Main body of a waterproof servo; 5,000 a year. Millimetres from the plan's middle at the base, X toward the output.

- Covers, outline 40.7×20.5, meet it at z 6 and 27.4 over 0.8 cord rings. They bear at 6.8 (lip 38.9×18.7) and 29.4 (rebate 39×18.8). M2 screws (±17.9, ±7.8).
- Motor 17×20 at (-10.61, 0.5), face z 24.7, nose 6×0.8 above it, M1.6 screw 6.5 toward +Y; pinion 3.5 across to z 29.7.
- Output axis (10, 0): bearing bore 6 from z 30.5, 570 N; beneath, sensor 11 square, top z 25, bush 4.4 to 27.8, shaft 3, ear seated at z 19.5, M2 screw x 2.2.
- Posts, tips z 37.4: 2×11.8 at (-1.54, 1.2), 230 N at its foot; 1.5×6.8 at (-10.68, 1.6).
- Round them turn a 15.9 wheel, z 28.5 to 29.5, and a 7.9-bore drum from 29.8, resting at 32.8.
- Board top z 4.1, M2 screws (1.5, ±5.3). Lead seal 5.4 wide to z 10.8, +X end.

Every axis starts from this piece, so the post seats, tower and bearing spigot are milled in one set-up from the deck side. The rooms below follow from the other side. It is metal, 7075-T6, because the centre post's foot presses on its 2.01 mm reamed seat at about 50 MPa and the walls are thin: 1.2 mm outside the 17.06 mm motor bore.

The end post stands almost over the motor pinion. A 7.4 mm tower therefore covers the pinion and takes the post, 2.2 mm deep, in its top. A slit 1.6 mm high lets the first wheel reach the pinion. The tower clears the drum by 0.25 mm a side.

The bearing sits on a 5.98 mm spigot, bored 3.03 mm to centre the sensor's shaft. Corner pads carry the top cover and are hollowed toward the gears. Two ribs end in pillars for the board. The case is anodised, with its seats masked to keep their size.

The part in build123d (millimetres):

```python
"""Middle case."""

from collections import namedtuple
from math import sqrt
from build123d import *

LENGTH = 40.7
WIDTH = 20.5
CORNER_R = 1.5
LAND_L, LAND_W, LAND_R = 38.9, 18.7, 1.3            # the deck and the bottom cover's lip, which the case rings hug
REBATE_PLAY = 0.05                                  # a side
JOINT_GAP = 0.6
BOTTOM_TOP = 5.4
CASE_BOTTOM, CASE_TOP = BOTTOM_TOP + JOINT_GAP, 27.4
LIP_TOP = 6.8
DECK, PAD_TOP = 28.2, 29.4
PAD_X, PAD_Y = 13.7, 4.8                            # where the corner pads begin
PAD_HOLLOW_X, PAD_HOLLOW_R = 10.2, 8.9
EDGE, BLEND, LEAD_IN = 0.15, 0.2, 0.3
SCREW_X, SCREW_Y = 17.9, 7.8
SCREW_D = 2
SCREW_PITCH = 0.4
BOTTOM_THREAD, PAD_THREAD = 6.2, 4.6
TAP_ROOM = 1.0                                      # drilled beyond each thread
NOTCH = 4.5
SCREWS = [(sx * SCREW_X, sy * SCREW_Y) for sx in (-1, 1) for sy in (-1, 1)]
BAY_X0, BAY_X1, BAY_Y, BAY_CUT, BAY_R, BAY_TOP = -8, 19.1, 8.8, 3.9, 3.2, 19.5
BOARD_Z = 3.3
BOARD_T = 0.8
BOARD_TOP = BOARD_Z + BOARD_T
RIB_X, RIB_Y, RIB_W = 1.5, 5.3, 4                   # a rib on each side of the bay ends in a pillar for the board
BOARD_THREAD = 5
BOARD_SCREWS = [(RIB_X, side * RIB_Y) for side in (-1, 1)]
EXIT_W = 5.4
EXIT_TOP = 10.8
MOTOR_CENTRES, POST_CENTRES, OUT_CENTRES = 9.1, 9.15, 11.6
OUT_X = 10
CENTRE_Y, END_Y, MOTOR_Y = 1.2, 1.6, 0.5
CENTRE_X = OUT_X - sqrt(OUT_CENTRES ** 2 - CENTRE_Y ** 2)
END_X = CENTRE_X - sqrt(POST_CENTRES ** 2 - (END_Y - CENTRE_Y) ** 2)
MOTOR_X = CENTRE_X - sqrt(MOTOR_CENTRES ** 2 - (MOTOR_Y - CENTRE_Y) ** 2)
OUT, CENTRE, END, MOTOR = (OUT_X, 0), (CENTRE_X, CENTRE_Y), (END_X, END_Y), (MOTOR_X, MOTOR_Y)
Post = namedtuple("Post", "d length seat cover_hole gear_bore")
CENTRE_POST, END_POST = Post(2, 11.8, 2.01, 2.03, 2.02), Post(1.5, 6.8, 1.48, 1.53, 1.55)
REAM_PILOT, REAM_ROOM = 1.6, 0.5                    # drilled beyond the centre post's reamed seats
POST_TOP = 37.4
WHEEL_4_Z = 30.5
TOWER_D, TOWER_TOP = 7.4, 32.8                      # stands over the motor pinion and carries the end post
SLIT_R, SLIT_H = 8.2, 1.6
PINION_ROOM_D, PINION_ROOM_TOP = 3.9, 30
BOSS_D, SPIGOT_TOP, SPIGOT_BORE = 7, 32.9, 3.03     # the reamed bore centres the potentiometer's shaft
BEARING_D = 6
BEARING_PLAY = 0.02
RELIEF_H = 0.2
MOTOR_FACE = 24.7
MOTOR_BORE = 17.06
MOTOR_NOSE_L = 0.8
NOSE_ROOM_D = 6.4
MOTOR_SCREW_R = 6.5
MOTOR_SCREW_HOLE = 1.7
MOTOR_HEAD_ROOM = 3.2
MOTOR_SCREW_Z = 26
MOTOR_SCREW = (MOTOR_X, MOTOR_Y + MOTOR_SCREW_R)    # one screw clocks the motor, which fits one way round only
POT_W, POT_R, POT_TOP, POT_PLAY = 11, 2.7, 25, 0.2  # it floats on its shaft until its screw is tightened
POT_BUSH_D = 4.4
POT_BUSH_TOP = 27.8
POT_CONE = 140
POT_SCREW_X = 2.2
POT_THREAD = 3.6
UP = (Align.CENTER, Align.CENTER, Align.MIN)
DOWN = (Align.CENTER, Align.CENTER, Align.MAX)


def level(z):
    return Plane.XY.offset(z)


def edges_at(part, z):
    return part.edges().filter_by(Plane.XY).filter_by_position(Axis.Z, z - 0.001, z + 0.001)


def pads():
    with BuildSketch() as four:
        RectangleRounded(LAND_L, LAND_W, LAND_R)
        Rectangle(2 * PAD_X, WIDTH, mode=Mode.SUBTRACT)
        Rectangle(LENGTH, 2 * PAD_Y, mode=Mode.SUBTRACT)
        with GridLocations(2 * PAD_HOLLOW_X, 0, 2, 1):
            Circle(PAD_HOLLOW_R, mode=Mode.SUBTRACT)
    return four.sketch


def rebate():
    with BuildSketch() as shape:
        RectangleRounded(LAND_L + 2 * REBATE_PLAY, LAND_W + 2 * REBATE_PLAY, LAND_R + REBATE_PLAY)
    return shape.sketch


def bay_end(x0):
    """The bay's outline, from x0 to the output end."""
    return [(BAY_X1, BAY_CUT), (BAY_X1 - BAY_Y + BAY_CUT, BAY_Y), (x0, BAY_Y), (x0, -BAY_Y), (BAY_X1 - BAY_Y + BAY_CUT, -BAY_Y), (BAY_X1, -BAY_CUT)]


def bay():
    """The room for the potentiometer and the wires; it runs into the motor bore."""
    with BuildSketch() as room:
        Polygon(*bay_end(BAY_X0), align=None)
        for x, y in BOARD_SCREWS:
            SlotCenterPoint((x, 2 * y), (x, y), RIB_W, mode=Mode.SUBTRACT)
        fillet([corner for corner in room.vertices() if abs(corner.Y) > BAY_Y - EDGE or corner.X > OUT_X], BAY_R)
    return room.sketch


with BuildPart() as case:
    with BuildSketch(level(CASE_BOTTOM)):
        RectangleRounded(LENGTH, WIDTH, CORNER_R)
    extrude(amount=CASE_TOP - CASE_BOTTOM)
    # Deck and corner pads
    with BuildSketch(level(CASE_TOP)):
        RectangleRounded(LAND_L, LAND_W, LAND_R)
    extrude(amount=DECK - CASE_TOP)
    with BuildSketch(level(DECK)):
        add(pads())
    extrude(amount=PAD_TOP - DECK)
    chamfer(edges_at(case, PAD_TOP), EDGE)
    # Tower over the motor pinion, and the output boss with the lower bearing's spigot
    with Locations((*END, DECK)):
        Cylinder(TOWER_D / 2, TOWER_TOP - DECK, align=UP)
    with Locations((*OUT, DECK)):
        Cylinder(BOSS_D / 2, WHEEL_4_Z - DECK, align=UP)
        Cylinder((BEARING_D - BEARING_PLAY) / 2, SPIGOT_TOP - DECK, align=UP)
    chamfer(edges_at(case, TOWER_TOP) + edges_at(case, SPIGOT_TOP), LEAD_IN)
    with Locations((CENTRE_X - SLIT_R, END_Y, DECK)):
        Box(TOWER_D, 2 * TOWER_D, SLIT_H, align=(Align.MIN, Align.CENTER, Align.MIN), mode=Mode.SUBTRACT)
    # Seats of the posts, and threads for the top cover
    for post, axis, face in ((CENTRE_POST, CENTRE, DECK), (END_POST, END, TOWER_TOP)):
        with Locations((*axis, face)):
            CounterSinkHole(post.seat / 2, post.seat / 2 + EDGE, face - POST_TOP + post.length, 90)
    with Locations((*CENTRE, POST_TOP - CENTRE_POST.length)):
        Cylinder(REAM_PILOT / 2, REAM_ROOM, align=DOWN, mode=Mode.SUBTRACT)
    with Locations([(x, y, PAD_TOP) for x, y in SCREWS]):
        CounterSinkHole(SCREW_D / 2, SCREW_D / 2 + EDGE, PAD_THREAD, 90)
        Cylinder((SCREW_D - SCREW_PITCH) / 2, PAD_THREAD + TAP_ROOM, align=DOWN, mode=Mode.SUBTRACT)
    # Hole for the motor's screw
    with Locations((*MOTOR_SCREW, DECK)):
        CounterBoreHole(MOTOR_SCREW_HOLE / 2, MOTOR_HEAD_ROOM / 2, DECK - MOTOR_SCREW_Z, DECK - MOTOR_FACE)
    # From below: rebate, bay, pillars, motor bore, potentiometer pocket and lead notch
    with BuildSketch(level(CASE_BOTTOM)):
        add(rebate())
    extrude(amount=LIP_TOP - CASE_BOTTOM, mode=Mode.SUBTRACT)
    with BuildSketch(level(BAY_TOP)):
        add(bay())
    extrude(amount=-BAY_TOP, mode=Mode.SUBTRACT)
    with Locations([(x, y, BOARD_TOP) for x, y in BOARD_SCREWS]):
        Cylinder(RIB_W / 2, LIP_TOP - BOARD_TOP, align=UP)
    with Locations(Location((*MOTOR, LIP_TOP), (180, 0, 0))):
        CounterSinkHole(MOTOR_BORE / 2, MOTOR_BORE / 2 + BLEND, MOTOR_FACE - LIP_TOP, 90)
    with Locations(MOTOR):
        Cylinder(NOSE_ROOM_D / 2, MOTOR_FACE + MOTOR_NOSE_L + RELIEF_H, align=UP, mode=Mode.SUBTRACT)
        Cylinder(PINION_ROOM_D / 2, PINION_ROOM_TOP, align=UP, mode=Mode.SUBTRACT)
    with BuildSketch(level(BAY_TOP)):
        with Locations(OUT):
            RectangleRounded(POT_W + POT_PLAY, POT_W + POT_PLAY, POT_R)
    extrude(amount=POT_TOP + RELIEF_H - BAY_TOP, mode=Mode.SUBTRACT)
    with Locations(Location((*OUT, POT_BUSH_TOP + RELIEF_H), (180, 0, 0))):
        CounterSinkHole(SPIGOT_BORE / 2, (POT_BUSH_D + POT_PLAY) / 2, SPIGOT_TOP - POT_BUSH_TOP, POT_CONE)
    with Locations(OUT):
        Cylinder((POT_BUSH_D + POT_PLAY) / 2, POT_BUSH_TOP + RELIEF_H, align=UP, mode=Mode.SUBTRACT)
    with Locations((LENGTH / 2, 0)):
        Box(2 * NOTCH, EXIT_W, EXIT_TOP, align=UP, mode=Mode.SUBTRACT)
    for places, face, length in ((SCREWS, LIP_TOP, BOTTOM_THREAD), (BOARD_SCREWS, BOARD_TOP, BOARD_THREAD)):
        with Locations([Location((x, y, face), (180, 0, 0)) for x, y in places]):
            CounterSinkHole(SCREW_D / 2, SCREW_D / 2 + EDGE, length, 90)
            Cylinder((SCREW_D - SCREW_PITCH) / 2, length + TAP_ROOM, align=DOWN, mode=Mode.SUBTRACT)
    with Locations((POT_SCREW_X, 0, BAY_TOP)):
        Cylinder(SCREW_D / 2, POT_THREAD, align=UP, mode=Mode.SUBTRACT)
        Cylinder((SCREW_D - SCREW_PITCH) / 2, DECK - BAY_TOP, align=UP, mode=Mode.SUBTRACT)

result = case.part
```
